- Carries the sliding front foot of a rehabilitation trainer. Drawn out, it stops the machine tipping toward the patient.
- Datum: the axis of the foot's cross tube, which is 31.75 mm round and lies across the end of this part.
- It slides in a fixed tube, 33.3 high and 46.0 wide inside, which runs from 113 to 403 mm behind the datum when the foot is in.
- Travel is 200 mm, with a positive stop at each end.
- Two M6 screws come down through the fixed tube's top, 138 and 188 behind the datum. They clamp by a loose nut bar, 74 x 37.5 x 7.9, inside this part.
- With 1,000 N on a pedal and the foot drawn out, its two floor pads, 22 behind the datum, carry about 900 N.
- 800 a year.

A stock tube 44.45 x 31.75 x 3 leaves 1.55 mm in each direction inside the fixed tube, enough for both tubes' tolerances. Clamping takes up the play, because the nut bar pulls the top walls together. The 38.45 mm inside width lets the bar in and keeps it from turning.

The screws pass through one slot in the top wall, 6.6 wide and 256 long. Its ends meet the screws at 0 and 200 mm, so no other stop is needed.

The tube reaches 403 mm behind the cross tube's axis, so 90 mm stays engaged when it is drawn out. Then 900 N acts 291 mm from the fixed tube's mouth: 262 N m on about 3,400 mm³ of slotted section is 77 MPa, easy for mild steel.

The front end is coped to the cross tube's radius for welding. Sawing, coping and slotting are the only operations.

The part in build123d (millimetres):

```python
"""Extension tube. The origin lies on its own axis, 208 behind the cross tube's axis; X runs to the rear and Y up."""

from build123d import *

TUBE_WALL, TUBE_R = 3, 4  # precision tube with its inner seam scarfed
SPINE_TUBE_END = 195
EXTENSION, EXTENSION_SPAN = (31.75, 44.45), (-201, SPINE_TUBE_END)
CROSS_AXIS = (-208, 38)
CROSS_D = 31.75
EXTENSION_SCREWS = (-70, -20)
EXTENSION_TRAVEL = 200
EXTENSION_SLOT = ((sum(EXTENSION_SCREWS) + EXTENSION_TRAVEL) / 2, EXTENSION_SCREWS[1] - EXTENSION_SCREWS[0] + EXTENSION_TRAVEL)  # middle, length
STOP_SLOT = 6.6
STOP_END = 6.1


def box_section(w, h, wall):
    with BuildSketch(mode=Mode.PRIVATE) as section:
        RectangleRounded(w, h, TUBE_R)
        RectangleRounded(w - 2 * wall, h - 2 * wall, TUBE_R - wall, mode=Mode.SUBTRACT)
    return section.sketch


with BuildPart() as tube:
    extrude(Plane.YZ.offset(EXTENSION_SPAN[0]) * box_section(*EXTENSION, TUBE_WALL), EXTENSION_SPAN[1] - EXTENSION_SPAN[0])
    with Locations((CROSS_AXIS[0], 0)):
        Cylinder(CROSS_D / 2, 2 * EXTENSION[1], mode=Mode.SUBTRACT)
    with BuildSketch(Plane.XZ):  # its ends stop on the two clamp screws
        with Locations((EXTENSION_SLOT[0], 0)):
            SlotOverall(EXTENSION_SLOT[1] + STOP_END, STOP_SLOT)
    extrude(amount=-EXTENSION[0], mode=Mode.SUBTRACT)

result = tube.part
```
